A gearmotor at 120 rpm makes one turn for each cut of a rice layer, and this part turns that into an 18 mm stroke of a slotted lifter. From the motor's front face, the 10 mm shaft has a 3 mm cross hole at 11 mm and ends at 15 mm, the heads of its fixing screws reach out to 5.2 mm, and the lifter fills the space from 17 to 27 mm; a 5 × 20 mm dowel is to run in the lifter's slot and end flush with its far side, where a sensor sees it. The motor can peak at 2 N m, the mounting plate lies 27 mm below the shaft, and 800 are needed a year.

An 18 mm stroke sets the dowel 9 mm from the shaft. At 2 N m the dowel then carries 2/0.009 = 222 N at mid-stroke. That is the least: if the lifter jams with the crank 30° from either end of the stroke, the dowel carries 222/sin 30° = 444 N, and nearer the end still more.

I cut the crank from 8 mm stainless 304 plate. Centred on the cross hole, it lies 7 to 15 mm from the motor's face, clear of the screw heads and 2 mm short of the lifter. The dowel gets 8 mm of seat and stands out 12 mm, which brings it flush with the lifter's far side.

The outline is a taut curve round a 10 mm and a 7 mm radius. It reaches 16 mm from the shaft, well inside the 27 mm. The 10 mm bore and the 4.98 mm dowel seat are reamed after the laser, because a press fit of 0.02 mm cannot rest on a cut edge. Only 1.5 mm of metal stays between the two holes, so the fit must be no tighter. A 3 mm cross hole through the hub takes a spring pin.

CAD program (build123d, mm):

```python
"""Cutter crank. Z runs along the shaft, away from the motor; z = 0 is the crank's near face, 7 mm from the motor's front face."""

import math
from functools import cache
from build123d import *

def polar(centre, radius, angle):
    return centre[0] + radius * math.cos(math.radians(angle)), centre[1] + radius * math.sin(math.radians(angle))


def bearing_of(a, b):
    return math.degrees(math.atan2(b[1] - a[1], b[0] - a[0]))


def contour(points):
    """A closed wire through corners (u, v) or (u, v, radius)."""
    spots, ends = [Vector(p[0], p[1]) for p in points], []
    for i, p in enumerate(points):
        at, r = spots[i], p[2] if len(p) > 2 else 0
        a, b = (spots[i - 1] - at).normalized(), (spots[(i + 1) % len(spots)] - at).normalized()
        if r:
            half = math.acos(max(-1, min(1, a.dot(b)))) / 2
            ends.append((at + a * (r / math.tan(half)), at + (a + b).normalized() * (r / math.sin(half) - r), at + b * (r / math.tan(half))))
        else:
            ends.append((at, None, at))
    edges = []
    for (start, middle, end), after in zip(ends, ends[1:] + ends[:1]):
        if middle is not None:
            edges.append(Edge.make_three_point_arc(start, middle, end))
        if (after[0] - end).length > 1e-6:
            edges.append(Edge.make_line(end, after[0]))
    return Wire(edges)


def plane_of(axis, at):
    """Sketch planes: across x (y, z), across y (x, z), across z (x, y)."""
    return {"x": Plane.YZ.offset(at), "y": Plane.XZ.offset(-at), "z": Plane.XY.offset(at)}[axis]


WAY = {"x": Vector(1, 0, 0), "y": Vector(0, 1, 0), "z": Vector(0, 0, 1)}


def prism(axis, shape, start, end):
    """Corners or a face, extruded along an axis."""
    face = Face(contour(shape)) if isinstance(shape, list) else shape
    return Solid.extrude(plane_of(axis, start) * face, WAY[axis] * (end - start))


def peg(at, way, d, length, d_end=None):
    base = Plane(origin=at, z_dir=way)
    return Solid.make_cone(d / 2, d_end / 2, length, base) if d_end else Solid.make_cylinder(d / 2, length, base)


def rods(axis, spots, d, start, end, d_end=None):
    """Cylinders or cones along an axis, one at each spot."""
    way = WAY[axis] * (1 if end > start else -1)
    return [peg(plane_of(axis, start).from_local_coords((u, v, 0)), way, d, abs(end - start), d_end) for u, v in spots]


def lobes(circles):
    """The face inside a taut band round circles (u, v, radius), listed counter-clockwise."""
    touch = []
    for a, b in zip(circles, circles[1:] + circles[:1]):
        touch.append(bearing_of(a, b) - math.degrees(math.acos((a[2] - b[2]) / math.dist(a[:2], b[:2]))))
    edges = []
    for i, c in enumerate(circles):
        start, span, after = touch[i - 1], (touch[i] - touch[i - 1]) % 360, circles[(i + 1) % len(circles)]
        edges.append(Edge.make_three_point_arc(*(polar(c, c[2], start + span * k) for k in (0, 0.5, 1))))
        edges.append(Edge.make_line(polar(c, c[2], touch[i]), polar(after, after[2], touch[i])))
    return Face(Wire(edges))


def cut(*tools):
    for tool in tools:
        add(tool, mode=Mode.SUBTRACT)


CRANK_T = 8
CUT_THROW = 9


def crank(throw, hole):
    with BuildPart() as arm:
        add(prism("z", lobes([(0, 0, 10), (throw, 0, 7)]), 0, CRANK_T))
        cut(rods("z", [(0, 0)], 10, 0, CRANK_T), rods("z", [(throw, 0)], hole, 0, CRANK_T), rods("y", [(0, CRANK_T / 2)], 3, -11, 11))
    return arm.part


@cache
def make_cutter_crank():
    return crank(CUT_THROW, PIN_SEAT)


PIN_SEAT = 4.98

result = make_cutter_crank()
```
